This part closes a robot vacuum's fan housing from above. Take the fan's axis and the housing's top edge as zero, y forward. The spiral housing opens toward the tail, 78.4 mm wide, and has bosses for 2.6 mm screws at (36, 23), (−39, 6) and (43, −28). Seen from above, the spiral's inner wall has a radius of 38.05 mm about (1.2, −1.2) at the front right, 35.65 mm about (1.2, 1.2) at the front left and 33.25 mm about (−1.2, 1.2) behind that. The impeller turns at 15,000 rpm; its inlet neck, 24.4 mm in diameter, rises to z 1.4. An intake duct, 64 mm wide inside with 1.6 mm walls, must be joined on top without leaks; its mouth faces forward at y 41 and is sealed by a foam frame 4 mm wide against the back of the dust bin, which leans 1° toward the tail as it rises. Air leaves through vents in the outer shell between z −10.3 and 10.7. The shell's inner face has a radius of 137.4 mm at z 0 about a point 84 mm ahead of the axis and leans in by 2° toward the top, with a 2.2 mm foam seal before it. The suction is 1.5 kPa. Make 100,000 a year.

Air that leaks back round the impeller's neck is lost suction, so the gap there drives the design. The hole is 25.1 mm, which leaves 0.35 mm all round. That only works if the plate is centred, so a lip 1.2 mm deep fits inside the spiral with about 0.13 mm to spare. It stops the plate forward and sideways. Toward the tail only the screws do, with 0.2 mm of play in their 3 mm holes, which can narrow the gap at the neck to 0.15 mm.

It is injection-moulded in ABS, 1.6 mm thick, so that a duct of the same plastic can be welded on. A 1 mm raised step locates the duct for welding. An ultrasonic weld of flat on flat can't be relied on to seal, so a pointed ridge, 0.4 mm high and 0.8 mm wide at its foot, runs all along under the middle of the duct's wall and melts into the joint.

The upper vents lie above the plate. At the tail it therefore rises into a hood with its roof at z 11.2, so the air reaches all of them. The hood's open end follows the shell's curve, a seal's thickness inside it.

At the front edge a strip reaches down 2.4 mm and gives the foam frame its lower seat. Three ears take the screws.

The model, in CadQuery:

```python
"""Fan plate. x and y run from the fan's axis; z runs from the floor, so the housing's top edge lies at z 42.8."""

import math
import cadquery as cq

WALL, THIN, RIB, DRAFT = 2.0, 1.6, 1.2, 0.6  # shells, small housings, ribs; degrees
ROOT_R = 0.8
CLEAR_D = 3.0
BOSS_D = 5.6
BODY_R = 140.0
SEAM_Z = 27.0
WALL_LEAN = 2.0  # degrees
VENT_Z = 33.4
VENT_RISE = 3.2
VENT_ROWS = 7
GASKET_W = 4.0
BIN_DRAFT = 1.0
FAN_Y = -84.0
FAN_TOP_Z = 42.8
EYE_R = 11.0
VOLUTE_R, VOLUTE_STEP, OUTLET_Y, OUTLET_X = 33.2, 2.4, -44.0, -29.0  # about the fan's axis
OUTLET_SEAL = (77.0, 21.6)
OUTLET_GAP = 2.15
NECK_GAP = 0.35
FAN_SCREWS = [(36.0, 23.0), (-39.0, 6.0), (43.0, -28.0)]
MOUTH_Y, MOUTH, HOOD_BOW = 41.2, (64.0, 12.0), 140.0  # the duct's bow round the fan's eye in degrees


def tan(degrees):
    return math.tan(math.radians(degrees))


def wall_r(z):
    return BODY_R - (z - SEAM_Z) * tan(WALL_LEAN)


MOUTH_Z = FAN_TOP_Z + THIN + MOUTH[1] / 2


def panel(z, x0, y0, x1, y1, radius=0.0):
    """A rectangle between two corners, at height z."""
    sketch = cq.Sketch().push([((x0 + x1) / 2, (y0 + y1) / 2)]).rect(abs(x1 - x0), abs(y1 - y0)).reset()
    if radius:
        sketch = sketch.vertices().fillet(radius).reset()
    return cq.Workplane("XY", origin=(0, 0, z)).placeSketch(sketch)


def link(z, a, b, width):
    """A bar with round ends on two points, at height z."""
    return (
        cq.Workplane("XY", origin=(0, 0, z))
        .pushPoints([((a[0] + b[0]) / 2, (a[1] + b[1]) / 2)])
        .slot2D(math.dist(a, b) + width, width, math.degrees(math.atan2(b[1] - a[1], b[0] - a[0])))
    )


OUTLET_HALF = VOLUTE_R + 2.5 * VOLUTE_STEP


def volute(z, grow=0.0, mouth=-60.0):
    """A spiral of three arcs that opens into the exhaust; grow 0 is the inside of its wall."""
    h = VOLUTE_STEP / 2
    r1, r2, r3 = (VOLUTE_R + i * VOLUTE_STEP + grow for i in range(3))
    sweep = math.acos((grow - OUTLET_X - h) / r1)
    c = math.sqrt(0.5)
    return (
        cq.Workplane("XY", origin=(0, 0, z))
        .moveTo(h + r3, -h)
        .threePointArc((h + r3 * c, -h + r3 * c), (h, -h + r3))
        .threePointArc((h - r2 * c, h + r2 * c), (h - r2, h))
        .threePointArc(
            (-h - r1 * math.cos(sweep / 2), h - r1 * math.sin(sweep / 2)),
            (-h - r1 * math.cos(sweep), h - r1 * math.sin(sweep)),
        )
        .lineTo(OUTLET_X - grow, -25 + 0.4 * grow)
        .lineTo(-OUTLET_HALF - grow, -35 + 0.4 * grow)
        .lineTo(-OUTLET_HALF - grow, mouth)
        .lineTo(OUTLET_HALF + grow, mouth)
        .close()
    )


def outlet_r(z):
    """The fan's outlet follows the shell's wall, a gasket's thickness inside it."""
    return wall_r(z) - WALL - OUTLET_GAP


VENT_MID_Z = VENT_Z + (VENT_ROWS - 1) * VENT_RISE / 2
PLENUM_Z = VENT_MID_Z + OUTLET_SEAL[1] / 2 + 0.2


def hood_outline(z, grow=0.0, mouth=MOUTH_Y):
    """The intake duct, from the dust bin's outlet to the fan's eye; grow 0 is the inside of its wall."""
    x, r = MOUTH[0] / 2 + grow, 18 + grow
    bow_x = r * math.sin(math.radians(HOOD_BOW / 2))
    bow_y = -r * math.cos(math.radians(HOOD_BOW / 2))
    knee = bow_y + (x - bow_x) * tan(HOOD_BOW / 2)
    return (
        cq.Workplane("XY", origin=(0, 0, z))
        .moveTo(-bow_x, bow_y)
        .threePointArc((0, -r), (bow_x, bow_y))
        .lineTo(x, knee)
        .lineTo(x, mouth)
        .lineTo(-x, mouth)
        .lineTo(-x, knee)
        .close()
    )


def mouth_face(z):
    """The duct's mouth leans as the bin's back does."""
    return MOUTH_Y - (z - MOUTH_Z) * tan(BIN_DRAFT)


# The room that opens the outlet to the upper vents, carried on past its mouth.
plenum_room = (
    panel(FAN_TOP_Z, -OUTLET_HALF, -62, OUTLET_HALF, OUTLET_Y, ROOT_R + 0.2)
    .extrude(PLENUM_Z - FAN_TOP_Z, taper=DRAFT)
    .faces(">Z").edges().fillet(ROOT_R)
)

top, frame_x = FAN_TOP_Z + THIN, MOUTH[0] / 2 + GASKET_W

plenum = (
    panel(FAN_TOP_Z, -OUTLET_HALF - THIN, -64, OUTLET_HALF + THIN, OUTLET_Y + THIN + 0.2, ROOT_R + THIN + 0.2)
    .extrude(PLENUM_Z + THIN - FAN_TOP_Z, taper=DRAFT)
    .faces(">Z").edges().fillet(ROOT_R + THIN)
    .union(panel(FAN_TOP_Z, -OUTLET_HALF - 4, -68, OUTLET_HALF + 4, OUTLET_Y + 4).extrude(THIN))
    .edges(cq.selectors.BoxSelector((-42, -66, top - 0.1), (42, -41, top + 0.1)))
    .fillet(ROOT_R)
    .intersect(volute(FAN_TOP_Z, 1.6).extrude(PLENUM_Z + 2 * THIN - FAN_TOP_Z))  # its root runs out at the plate's edge
)

plate = volute(FAN_TOP_Z, 1.6).extrude(THIN)
for x, y in FAN_SCREWS:
    plate = plate.union(link(FAN_TOP_Z, (x, y), (0.75 * x, 0.75 * y), BOSS_D + 0.4).extrude(THIN))
plate = (
    plate.union(panel(FAN_TOP_Z, -frame_x, 20, frame_x, mouth_face(top)).extrude(THIN))
    .union(
        panel(FAN_TOP_Z, -frame_x, mouth_face(top) - THIN, frame_x, mouth_face(top))
        .extrude(top - GASKET_W - FAN_TOP_Z)
    )
    .edges(cq.selectors.NearestToPointSelector((0, mouth_face(top) - THIN, FAN_TOP_Z)))
    .fillet(ROOT_R)
    .union(plenum)
    .cut(plenum_room)
)

outlet = (
    cq.Workplane("XZ")
    .polyline([(0, 20), (outlet_r(20), 20), (outlet_r(70), 70), (0, 70)])
    .close()
    .revolve(360, (0, 0, 0), (0, 1, 0))
    .translate((0, -FAN_Y, 0))
)
plate = plate.intersect(outlet)

# centres the plate, and with it the gap round the impeller's neck
lip = (
    volute(FAN_TOP_Z, -0.08).extrude(-1.2)
    .cut(volute(FAN_TOP_Z, -1.28).extrude(-1.2))
    .cut(panel(FAN_TOP_Z, -50, -70, 50, -10).extrude(-1.2))
)

# locates the duct for welding
step = hood_outline(top, -0.1, 37).extrude(1).cut(hood_outline(top, -1.1, 39).extrude(1))

# melts under the middle of the duct's wall and seals the weld; leaves a tip 0.1 wide
ridge = (
    hood_outline(top, THIN / 2 + 0.4).extrude(0.4, taper=41)
    .cut(hood_outline(top + 0.4, THIN / 2 - 0.4 + 0.4 * tan(41), 43).extrude(-0.4, taper=41))
)

plate = plate.union(lip).union(step).union(ridge)
plate = (
    plate.copyWorkplane(cq.Workplane("XY", origin=(0, 0, top)))
    .pushPoints([(0, 0)])
    .hole(2 * (EYE_R + RIB + NECK_GAP))
    .copyWorkplane(cq.Workplane("XY", origin=(0, 0, top)))
    .pushPoints(FAN_SCREWS)
    .hole(CLEAR_D)
)

result = plate
```
